- Lets a fitter with a plain 13 mm socket tighten an M8 bolt to 12 to 15 N m and no further, and leaves a visible sign that this was reached.
- Afterwards an 18 mm socket must be able to undo the bolt. Before, no socket but the 13 mm one should find a grip.
- Sits on a steel hex head, 13 mm across flats and 5.3 mm high. Heights count from the head's underside.
- Below lies a 24 mm washer, which can tilt by 5.4° about the head's edge, 6.5 mm from the axis.
- An identical neighbour stands 24.5 mm away, axis to axis.
- It must stay on in transport and go on with a bench press.
- The limit has to hold in dry and damp weather.
- Quantity: 600,000 a year.

The breaking torque depends on the material's strength, so it is moulded in PBT-GF30, which moisture hardly weakens.

A hex sleeve, 18 mm across flats with a 2.4 mm wall, fits over the steel head. The 13 mm drive hex stands above it and is tied to it by six spokes, whose feet are the necks that shear. Each is 3.9 mm² at a radius of 8.5 mm: 6 × 3.9 × 8.5 × 60 to 75 MPa gives 12 to 15 N m. Corner stresses, and the ends of the crush ribs, which also join hex and sleeve, make that uncertain, so the mould is tuned by torque tests.

The spokes also carry a 24 mm collar, which hides the sleeve from an 18 mm socket until hex and collar break away together. The collar ends 0.5 mm above the washer. Full tilt lifts the washer's rim by 5.5 × tan 5.4° = 0.52 mm, so the two may just touch. The sleeve, though, reaches down to the head's underside, and its rounded corners reach 10 mm from the axis: the washer at full tilt would run up to 3.5 × tan 5.4° = 0.33 mm into a flat foot and force it up the head. So the foot is coned: it rises by 0.5 mm between 6.5 and 10 mm from the axis, more steeply than the washer, and stays clear of it. Six short crush ribs grip the top 1.3 mm of the steel head, so pressing on barely strains the sleeve.

The model, in build123d:

```python
"""Shear head. At full torque the drive hex and its collar come away in one, and bare the hex sleeve by which the bolt is undone."""

from build123d import *

DRAFT = 1
FINE_DRAFT = 0.6
WALL = 3.5
HEX_AF = 13
SOCKET_AF = HEX_AF + 0.15  # takes an ISO 4017 head
HEAD_RIB = (3, 0.5, 0)
COLLAR_D, COLLAR_H, RECESS_D, RECESS_DEPTH, DRIVE_TOP = 24, 12.5, 21.2, 1.5, 20.5
COLLAR_GAP = 0.5  # over the washer, when that lies flat
DISH_R, DISH_DEPTH = 9, 1.3
SLEEVE_AF, SLEEVE_H, SLEEVE_R = 18, 6.5, 2.5  # the hex that stays on the bolt, for an 18 mm ISO 272 socket
FOOT_R, FOOT_RISE = 10, 0.5  # the sleeve's foot rises outward from the steel head's edge, faster than a tilted washer
DRIVE_FOOT, DRIVE_CORE_D, SKIRT_BORE = 7, 7, 22
SPOKE_R, SPOKE_L, SPOKE_W, SPOKE_TAPER = 8.6, 3.5, 2.1, 10


def hex_socket(depth, rib_length, rib_height, sunk):
    """Room for a 13 mm hexagon that enters at z = 0; its crush ribs rise toward the floor."""
    with BuildPart() as socket:
        with BuildSketch():
            RegularPolygon(SOCKET_AF / 2, 6, major_radius=False)
        extrude(amount=depth)
        with Locations((0, 0, depth - rib_length)), PolarLocations(SOCKET_AF / 2 + sunk, 6, start_angle=30):
            Cone(sunk + 0.1, sunk + rib_height, rib_length, align=(Align.CENTER, Align.CENTER, Align.MIN), mode=Mode.SUBTRACT)
    return socket.part


def sleeve_top():
    with BuildSketch(Plane.XY.offset(SLEEVE_H)) as hexagon:
        RegularPolygon(SLEEVE_AF / 2, 6, major_radius=False)
        fillet(hexagon.vertices(), SLEEVE_R)
    return hexagon.sketch


ledge = COLLAR_H - RECESS_DEPTH
with BuildPart() as head:
    with BuildSketch(Plane.XY.offset(COLLAR_GAP)):
        Circle(COLLAR_D / 2)
    extrude(amount=COLLAR_H - COLLAR_GAP, taper=DRAFT)
    for floor, way, bore in ((ledge, 1, RECESS_D), (DRIVE_FOOT, -1, SKIRT_BORE)):
        with BuildSketch(Plane.XY.offset(floor)):
            Circle(bore / 2)
        extrude(amount=way * COLLAR_H, taper=-FINE_DRAFT, mode=Mode.SUBTRACT)
    fillet(head.edges().group_by(Axis.Z)[-1], 0.4)
    # the gap round the drive hex is as wide as the sleeve, whose top is moulded through it
    extrude(sleeve_top(), COLLAR_H, taper=-FINE_DRAFT, mode=Mode.SUBTRACT)
    extrude(sleeve_top(), -SLEEVE_H, taper=FINE_DRAFT)
    with BuildSketch(Plane.XY.offset(SLEEVE_H)):
        RegularPolygon(HEX_AF / 2, 6, major_radius=False)  # for a 13 mm ISO 272 socket
    extrude(amount=DRIVE_TOP - SLEEVE_H, taper=FINE_DRAFT)
    with Locations((0, 0, DRIVE_TOP + DISH_R - DISH_DEPTH)):
        Sphere(DISH_R, rotation=(90, 0, 0), mode=Mode.SUBTRACT)  # dished top
    # a spoke ties each corner to the collar; its foot on the sleeve is the neck that shears
    with BuildSketch(Plane.XY.offset(SLEEVE_H)):
        with PolarLocations(SPOKE_R, 6):
            Trapezoid(SPOKE_W, SPOKE_L, 90 - SPOKE_TAPER, rotation=-90)
    extrude(amount=ledge - SLEEVE_H, taper=FINE_DRAFT)
    # socket for the bolt's head, and a core hole in the drive hex
    add(hex_socket(DRIVE_FOOT, *HEAD_RIB), mode=Mode.SUBTRACT)
    with BuildSketch():
        Circle(DRIVE_CORE_D / 2)
    extrude(amount=DRIVE_TOP - WALL, taper=DRAFT, mode=Mode.SUBTRACT)
    # coned foot of the sleeve, clear of the washer at full tilt
    with BuildSketch(Plane.YZ):
        Polygon((HEX_AF / 2, 0), (FOOT_R, -FOOT_RISE), (FOOT_R, FOOT_RISE), align=None)
    revolve(axis=Axis.Z, mode=Mode.SUBTRACT)

result = head.part
```
